The upper half of a slide-in drone battery, closed for good on a matching base. Datum: the joint plane, z = 0; y = 0 at the front end, x = 0 on the centre line. In mm.

- Base: 40 wide, 101.3 long; its rim has a step 0.7 high once welded, from 0.66 to 1.2 inside the outline. The step is moulded 0.56 high, with a ridge 0.28 high on top that melts in the weld.
- Two lithium cells fill x ±18.25, y 8.2 to 94.2, up to z 8.0, and swell by up to 1.6.
- Socket in the front face, 14 wide, to z 3; its body ends at y 6.5 and must stay off the cells.
- Circuit board across y 95.5 to 96.5, x ±18.4, to z 9.2, with a USB port at x -8 and lamps at x 6, 9, 12 and 15.
- Guide rails above at x ±14.5, z 10.9; the deck is at z 12.1.
- Two sprung latch teeth, x ±17.4 to 18.6, y 68 to 73, reach down to z 10.75 and move inward 1.5. They must snap in by themselves and hold 8 N.
- 50,000 a year.

Lithium cells call for a case that doesn't feed a fire, and the closed joint must be strong and thin. Flame-retardant PC-ABS suits both: it moulds in 1.2 mm walls and welds ultrasonically to a base of the same material.

The top skin is 1.0 mm and its outside lies at z 10.6. That leaves 0.3 mm under the rails, and 1.6 mm above the cells for swelling. A recess round the rim takes the base's step with 0.05 mm of play beside it, and stops short of the socket and the tail's ports.

Two barbs rise 1.3 mm above the skin. Their ramps move 1.7 mm sideways over 5 mm, so pushing the pack in drives the teeth aside; the square backs then hold it, with 0.35 mm of play. They end 0.2 mm under the deck.

A partition backs the socket, and pairs of ribs hold the circuit board upright. Notches at the joint plane form the upper halves of the ports. A low ridge crosses the tail.

The part in CadQuery (millimetres):

```python
"""Pack lid. The origin is the drone's: the joint plane lies at z = 38.4, and the front end at y = -13.5."""

from math import atan2, cos, pi, radians, sin, tan
import cadquery as cq

WALL = 1.2
RIB = 1.0
DRAFT = 1.0
PIN_DRAFT = 0.6
PLAY = 0.1
HULL_BOTTOM = 26.5
FLOOR = HULL_BOTTOM + WALL
TAIL_Y = 87.8
TAIL_BOW = 120
PACK_HALF, PACK_FRONT, PACK_Z, PACK_WALL, PACK_SKIN = 20, -13.5, (FLOOR + PLAY, 49), WALL, 1.0
PACK_SPLIT = sum(PACK_Z) / 2
WELD_STEP = (0.54, 0.7)
PARTITION_Y, PROTECTION_Y, CHARGE_LAMP_XS, USB_X = -7, 82, (6, 9, 12, 15), -8
PAD_Y = 57
TOOTH_WIDTH = 5
BARB_X = (17.6, 19.7)
BARB_TOP = 50.3


def slope(degrees):
    return tan(radians(degrees))


def level(z):
    return cq.Workplane("XY", origin=(0, 0, z))


def box(x0, x1, y0, y1, z0, z1):
    return cq.Workplane("XY", origin=(x0, y0, z0)).box(x1 - x0, y1 - y0, z1 - z0, centered=False)


def pack_plan(inset, z=PACK_SPLIT, narrowing=0):
    """The pack's outline at one level: five arcs, joined by straight lines."""
    half, r = PACK_HALF - inset, 2 - inset
    tilt = atan2(1.8, half)
    x, tip = half - r, TAIL_Y - inset
    front_y = PACK_FRONT + inset + r
    tail_y = tip - x * tan(tilt) - r / cos(tilt)
    arcs = [
        (x, front_y, r, -pi / 2, 0),
        (x, tail_y, r, 0, pi / 2 - tilt),
        (0, tip - TAIL_BOW / cos(tilt), TAIL_BOW, pi / 2 - tilt, pi / 2 + tilt),
        (-x, tail_y, r, pi / 2 + tilt, pi),
        (-x, front_y, r, pi, 3 * pi / 2),
    ]
    plan = level(z)
    for i, (u, v, radius, a0, a1) in enumerate(arcs):
        start, middle, end = (
            (u + (radius - narrowing) * cos(a), v + (radius - narrowing) * sin(a))
            for a in (a0, (a0 + a1) / 2, a1)
        )
        plan = plan.lineTo(*start) if i else plan.moveTo(*start)
        plan = plan.threePointArc(middle, end)
    return plan.close()


def pack_block(inset, end):
    """The pack's outline from the joint plane to end; it narrows by the draft on its way."""
    first = pack_plan(inset)
    last = pack_plan(inset, end, (end - PACK_SPLIT) * slope(DRAFT))
    return cq.Workplane(obj=cq.Solid.makeLoft([first.val(), last.val()], True))


def pack_half():
    """Half of the pack's case, with notches for the socket, the USB port and the charge lamps."""
    end = PACK_Z[1]
    floor = end - PACK_SKIN
    half = pack_block(0, end).cut(pack_block(PACK_WALL, floor))
    # a partition that backs the socket and keeps it off the cells
    root = end - PACK_WALL / 2
    partition = (
        cq.Workplane(cq.Plane((0, PARTITION_Y + WALL / 2, root), (1, 0, 0), (0, 0, -1)))
        .rect(14, WALL)
        .extrude(root - PACK_SPLIT - 2 * PLAY, taper=PIN_DRAFT)
    )
    half = half.union(partition)
    half = half.edges().filter(lambda e: abs(e.Center().z - floor) < 0.001).fillet(PACK_SKIN / 2)

    socket = level(PACK_SPLIT).center(0, PACK_FRONT).rect(14.2, 4).extrude(3)
    usb = level(PACK_SPLIT).center(USB_X, TAIL_Y - 1).rect(8, 4).extrude(1.5)
    lamps = (
        level(PACK_SPLIT)
        .pushPoints([(x, TAIL_Y - 1.5) for x in CHARGE_LAMP_XS])
        .rect(1.4, 4)
        .extrude(0.7)
    )
    half = half.cut(socket).cut(usb).cut(lamps)

    ribs = (
        level(end - 3.8)
        .pushPoints([(side * (PACK_HALF - 2.4), PROTECTION_Y + v) for side in (1, -1) for v in (-0.6, 1.6)])
        .rect(3.6, RIB)
        .extrude(3.8 - PACK_WALL / 2)
    )
    return half.union(ribs)


def weld_step(gap=0):
    """The step round the rim in which the halves are welded; the play beside it takes the flash"""
    width, height = WELD_STEP
    step = pack_plan(PACK_WALL - width - gap).extrude(height)
    step = step.cut(pack_plan(PACK_WALL + gap).extrude(height))
    # The step and its recess stop short of the socket, and of the ports in the tail.
    return (
        step
        .cut(box(-8.5 + gap, 8.5 - gap, PACK_FRONT - 1, PACK_FRONT + 3, PACK_SPLIT - 1, PACK_SPLIT + 2))
        .cut(box(-13 + gap, 16.5 - gap, TAIL_Y - 6, TAIL_Y + 1, PACK_SPLIT - 1, PACK_SPLIT + 2))
    )


back = PAD_Y - TOOTH_WIDTH / 2 - 0.35
lid = pack_half().cut(weld_step(0.05))
# barbs: their ramps push the latch teeth aside, which then drop in behind them
barb = (
    level(PACK_Z[1] - 0.2)
    .polyline([
        (BARB_X[1] - 0.4, back - 7),
        (BARB_X[1], back - 7),
        (BARB_X[1], back),
        (BARB_X[0], back),
        (BARB_X[0], back - 2),
    ])
    .close()
    .extrude(BARB_TOP - PACK_Z[1] + 0.2)
)
lid = lid.union(barb).union(barb.mirror("YZ"))
lid = lid.union(box(-PACK_HALF + 2.5, PACK_HALF - 2.5, TAIL_Y - 3, TAIL_Y - 1.9, PACK_Z[1] - 0.2, BARB_TOP))

result = lid
```
